We need the lower plate of a spraying drone's centre frame, 200 a year. Measured from its centre, with six arms at 60 degrees from +x, each arm's two clamps take M4 screws at radii 114 and 144, 22 mm either side of the arm line, and a clinched peg at 129. Four leg fittings bolt underneath with M4 at x ±104, y ±59.5 and ±72.5, and at x ±125, y ±66. Above, a circuit board stands on M3 spacers at radius 52, at 30, 150, 210 and 330 degrees; a shell below takes M3 screws at radius 84 on the arm lines. Three 30 mm cable grommets sit at (±19, 94) and (70, −40). Shell posts 11 mm thick pass at (±118, ±100) and (±24, ±152), and the shell leaves 170 mm on the arm lines, 162 between. Each arm lifts 150 N at radius 825; a hard landing pushes 1,450 N up each of the two legs at one end.

Everything bolts to flat faces, so this is one laser-cut sheet of 6061-T6, 3 mm thick, anodised. The holes for clinched pegs and nuts are drilled to 4.2 mm in a jig, because they need a truer size than the beam leaves.

A hexagon 232 mm across flats carries six tabs, 76 wide and reaching to 152, one under each arm root. The leg fittings decide the rest. A free strip 26 mm wide has a section modulus of 26 × 3² / 6 = 39 mm³ and yields at 9 N m, which 1,450 N reaches only 6.5 mm beyond its root. So four webs run from tab to tab across the legs' feet and lead each leg's load into two arm roots. They are notched 14 mm wide for the four shell posts in their way. The corners are rounded to 3 mm. An 84 mm window opens the middle.

The model, in build123d:

```python
"""Bottom plate."""

import math
from build123d import *

ARMS = 6
ARM_Z = 540  # floor to the arms' axes
CLEAR = {3: 3.4, 4: 4.5, 5: 5.5}  # clearance holes by thread
PLATE_T = 3
TAB_R, TAB_W = 152, 76  # the plates' six tabs
BOTTOM_CORE = 116
LEG_WEBS, POST_NOTCH_D = (30, 150, 210, 330), 14  # a web from tab to tab leads each leg's load into two arm roots
CLAMP_RS = (114, 144)
CLAMP_H = 28.5
CLAMP_BOLT_Y = 31
PLATE_SCREW_Y = 22
ROOT_PIN_R = 129
BOTTOM_Z = ARM_Z - CLAMP_H - PLATE_T  # lower face of the bottom plate
WINDOW_D = 84
LEAD_HOLES = ((-19, 94), (19, 94), (70, -40))
LEAD_HOLE_D = 30
SHELL_SCREW_R, CLINCH_HOLE = 84, 4.2
BOARD_HOLE_R = 52
POSTS = ((24, 152), (-24, 152), (24, -152), (-24, -152), (118, 100), (-118, 100), (118, -100), (-118, -100))
SKID_X = 327
SKID_Z = 16
LEG_Y = 66
LEG_LEAN = 22
TEE_D = 23
LEG_SIN, LEG_COS = math.sin(math.radians(LEG_LEAN)), math.cos(math.radians(LEG_LEAN))
LEG_TOP = (BOTTOM_Z - SKID_Z) / LEG_COS  # along the leg, from the skid to the plate
LEG_TOP_X = SKID_X - LEG_TOP * LEG_SIN
SOCKET_FOOT = 31
SOCKET_SCREWS = ((-24, 6.5), (-24, -6.5), (-3, 0))


def polar(r, angle, side=0):
    """The point r out along that angle and `side` to the left of it."""
    c, s = math.cos(math.radians(angle)), math.sin(math.radians(angle))
    return r * c - side * s, r * s + side * c


def ring_of(r, count, start=0):
    return [polar(r, start + k * 360 / count) for k in range(count)]


def outline(*points):
    """A flat figure through the points, whichever way round they run."""
    area = sum(a[0] * b[1] - b[0] * a[1] for a, b in zip(points, points[1:] + points[:1]))
    with BuildSketch() as figure:
        Polygon(*(points if area > 0 else points[::-1]), align=None)
    return figure.sketch


LEGS = [(sx, sy) for sx in (1, -1) for sy in (-1, 1)]
SHELL_SCREWS = ring_of(SHELL_SCREW_R, ARMS)
CLAMP_BOLTS, PLATE_SCREWS = ([polar(r, 60 * k, s * y) for k in range(ARMS) for r in CLAMP_RS for s in (1, -1)] for y in (CLAMP_BOLT_Y, PLATE_SCREW_Y))
ROOT_PINS = ring_of(ROOT_PIN_R, ARMS)
BOARD_HOLES = [polar(BOARD_HOLE_R, a) for a in (30, 150, 210, 330)]
SOCKET_HOLES = [(sx * (LEG_TOP_X + dx), sy * LEG_Y + dy) for sx, sy in LEGS for dx, dy in SOCKET_SCREWS]


def star(core, lobes=(), webs=()):
    with BuildSketch() as plan:
        RegularPolygon(core, ARMS, major_radius=False)
        with PolarLocations(0, ARMS):
            Rectangle(TAB_R, TAB_W, align=(Align.MIN, Align.CENTER))
        for centre in lobes:
            with Locations(centre):
                Rectangle(2 * SOCKET_FOOT, TEE_D + 3)
        for angle in webs:
            add(outline((0, 0), *[polar(TAB_R, angle + s * 180 / ARMS, -s * TAB_W / 2) for s in (-1, 1)]))
        if webs:
            with Locations(*POSTS):
                Circle(POST_NOTCH_D / 2, mode=Mode.SUBTRACT)
        fillet(plan.vertices(), 3)
    return plan.sketch


with BuildPart() as plate:
    extrude(star(BOTTOM_CORE, [(sx * (LEG_TOP_X + 9 - SOCKET_FOOT), sy * LEG_Y) for sx, sy in LEGS], LEG_WEBS), PLATE_T)
    with BuildSketch():
        Circle(WINDOW_D / 2)
        for centres, d in ((PLATE_SCREWS + SOCKET_HOLES, CLEAR[4]), (BOARD_HOLES, CLEAR[3]), (SHELL_SCREWS + ROOT_PINS, CLINCH_HOLE), (LEAD_HOLES, LEAD_HOLE_D)):
            with Locations(*centres):
                Circle(d / 2)
    extrude(amount=PLATE_T, mode=Mode.SUBTRACT)

result = plate.part
```
